Two walls of a pool cleaner's PP filter basket each have a window, 166 mm wide and 168 mm high with 4 mm corners, in a wall 2.5 mm thick. This frame holds a fine polyester mesh, 0.5 mm thick, in such a window. Water flows from inside the basket outward, and leaves and sand gather on the inner side. As they clog the mesh, the pump's pressure falls across it: at least the 1.7 kPa that drives its jet of 8 N through 2,400 mm2 of slots. Owners press the panel in and pull it out by hand, from inside, to wash it. Round the window the inner wall is free for 9 mm above, 13 mm below and 9 mm at each side. Outside, the basket's bottom, when opened, swings up and leans on the front panel's frame; on the rear wall its catch, 48 mm wide, stands 1.3 mm off the wall and reaches 8.5 mm above the window's foot. A year's production takes 80,000.

Since the flow pushes outward, the frame goes in from inside and bears on the wall with a flange 4 mm wide and 2 mm thick. The flow then seats it, and the snaps keep it from falling back, or from being pushed in by the open bottom.

PP is moulded straight onto the mesh, which grips it all round without glue. The mesh lies on the inner face, so debris meets a smooth surface, and the ribs stand behind it to carry it. Three upright ribs and one across divide the panel into eight fields, about 38 mm wide. Ribs 2 mm wide and 3 mm deep over 163 mm would see about 60 MPa at 1.7 kPa, where PP yields at about 30, and the panel would bulge out through its window. So all four are 3 mm wide, 5 mm deep at their ends, level with the rim's outer face, and 7 mm deep over their middle 120 mm; that leaves about 8 MPa and a bow of about 5 mm. They can't be deeper: the open bottom must lean on them with its far edge, and ribs of 8 mm would meet it about 36 mm from its hinge, which a hand could then lever apart.

The body enters the window with 0.2 mm of play at each side. Four barbs, two above and two below, hook 0.7 mm behind the wall, with 0.2 mm of play on its thickness. Notches in the flange let the mould form them without slides. A tab 50 mm wide rises 8 mm above the window, and pads at the ribs' heads give the thumbs a place to press. The tab lies flat on the wall, with no room for a finger behind it, so a ridge along its foot, 2 mm thick and standing 12 mm inward, is there to grip and pull it by. Square catching faces would never let the panel out, so the barbs' faces slope at 45 degrees; they still hold it against the open bottom, which only leans on it.

The model, in FreeCAD:

```python
"""Long filter frame."""

import math
import FreeCAD as App
import Part
from FreeCAD import Vector


def tan(degrees):
    return math.tan(math.radians(degrees))


WALL = 2.5
DRAFT = 1
BARB = 0.7
PANEL_HEIGHT = 168
LONG_PANEL = 166
MESH = 0.5
PANEL_FLANGE = 4


def box(x0, x1, y0, y1, r=0):
    """The corners of a rectangle, rounded by r."""
    return [(x0, y0, r), (x1, y0, r), (x1, y1, r), (x0, y1, r)]


def centred(x, y, length, width, r=0):
    return box(x - length / 2, x + length / 2, y - width / 2, y + width / 2, r)


def across(half):
    """An outline from its half at positive first coordinates."""
    return [*half, *((-x, y, *r) for x, y, *r in reversed(half) if x)]


def rounded(corners, z=0, grow=0):
    """Convex corners (x, y[, radius]) moved outward by grow, at height z: for each, a point, or an arc's start, middle, end and centre."""
    points = [Vector(c[0], c[1], z) for c in corners]
    turn = math.copysign(1, sum(a.x * b.y - a.y * b.x for a, b in zip(points, points[1:] + points[:1])))
    marks = []
    for k, (p, corner) in enumerate(zip(points, corners)):
        u = (p - points[k - 1]).normalize()
        v = (points[(k + 1) % len(points)] - p).normalize()
        m, n = (Vector(w.y, -w.x, 0) * turn for w in (u, v))
        mitre = (m + n) * (1 / (1 + m.dot(n)))
        p = p + mitre * grow
        if len(corner) < 3 or not corner[2]:
            marks.append([p])
            continue
        r = corner[2] + grow
        centre = p - mitre * r
        middle = (m + n).normalize()
        marks.append([centre + m * r, centre + middle * r, centre + n * r, centre])
    return marks


def outline(marks):
    edges = []
    for a, b in zip(marks, marks[1:] + marks[:1]):
        if len(a) > 1:
            edges.append(Part.Arc(*a[:3]).toShape())
        edges.append(Part.makeLine(a[:3][-1], b[0]))
    return Part.Wire(edges)


def prism(corners, z0, z1, draft=DRAFT, grow=0):
    """An outline raised from z0 to z1; it shrinks on the way by its draft."""
    lows = rounded(corners, z0, grow)
    highs = rounded(corners, z1, grow - abs(z1 - z0) * tan(draft))
    faces = [Part.Face(outline(lows)), Part.Face(outline(highs))]
    for a, b, c, d in zip(lows, highs, lows[1:] + lows[:1], highs[1:] + highs[:1]):
        if len(a) > 1:
            u, v = a[0] - a[3], a[2] - a[3]
            faces.append(Part.makeLine(a[0], b[0]).revolve(a[3], u.cross(v), math.degrees(u.getAngle(v))))
        p, q, r, s = a[:3][-1], c[0], d[0], b[:3][-1]
        faces.append(Part.Face(Part.makePolygon([p, q, r, s, p])))
    solid = Part.Solid(Part.Shell(faces))
    if solid.Volume < 0:
        solid.reverse()
    return solid


def along_x(corners, x0, x1):
    """A straight prism from an outline of (y, z)."""
    points = [Vector(x0, y, z) for y, z in corners]
    return Part.Face(Part.makePolygon(points + points[:1])).extrude(Vector(x1 - x0, 0, 0))


def panel_barbs(width):
    """The middle of each barb, and the way that it points."""
    return [(x, way) for x in (-width / 2 + 20, width / 2 - 20) for way in (1, -1)]


def barb_notches(width):
    return [Part.makeBox(14, 8.2, WALL + 3.1,
                         Vector(x - 7, min(way * (PANEL_HEIGHT / 2 - 0.2), way * (PANEL_HEIGHT / 2 + 8)), -3))
            for x, way in panel_barbs(width)]


def filter_mesh(width):
    # A weave of about 70 microns
    return prism(centred(0, 0, width - 1.5, PANEL_HEIGHT - 1.5, 3), -2, -2 + MESH, 0)


THUMB_PAD, FOOT_PAD = across([(9, 1.5), (5, 11, 5)]), across([(17, 1.5), (12, 24, 4)])  # at the head of each rib, and at the foot of a middle one
width = LONG_PANEL
bays = 4

window, edge, face = centred(0, 0, width, PANEL_HEIGHT, 4), PANEL_HEIGHT / 2, MESH - 2
ribs = [width * (k / bays - 0.5) for k in range(1, bays)]
barb = [(edge - 1, WALL + 0.1), (edge, WALL + 0.1), (edge + BARB, WALL + 0.1 + BARB), (edge + BARB, WALL + 1), (edge - 0.5, WALL + 2.9),
        (edge - 1.8, WALL + 2.9), (edge - 1.9, WALL - 1), (edge - 1, WALL - 1)]  # it lets go on 45 degrees

frame = prism(window, -2, 0, grow=PANEL_FLANGE)
frame = frame.fuse(prism(box(-25, 25, edge, edge + PANEL_FLANGE + 4, 3), -2, 0)).removeSplitter()  # with its tab
frame = frame.fuse(prism(box(-24, 24, edge + 1, edge + 3), -1, -14)).removeSplitter()  # the ridge on the tab, that it is pulled by
for notch in barb_notches(width):
    frame = frame.cut(notch)
frame = frame.fuse(prism(window, -1, WALL + 1, grow=-0.2)).removeSplitter()
frame = frame.cut(prism(window, face, WALL + 2, -DRAFT, -2.4))
frame = frame.cut(prism(window, face, -3, 0, -2.4))
for high, wide, top in ((PANEL_HEIGHT - 3, width - 3, WALL + 1), (120, 120, WALL + 3)):  # the ribs are deeper over their middle
    bars = [prism(centred(x, 0, 3, high), face, top) for x in ribs] + [prism(centred(0, 0, wide, 3), face, top)]
    frame = frame.multiFuse(bars).removeSplitter()
pads = [prism([(x + u, edge - v, *r) for u, v, *r in THUMB_PAD], face, 1) for x in ribs]
pads += [prism([(u, v - edge, *r) for u, v, *r in FOOT_PAD], face, 1)]
frame = frame.multiFuse(pads).removeSplitter()
barbs = [along_x([(way * y, z) for y, z in barb], x - 6, x + 6) for x, way in panel_barbs(width)]
frame = frame.multiFuse(barbs).removeSplitter()
frame = frame.cut(filter_mesh(width)).removeSplitter()

result = frame
Part.show(result)
```
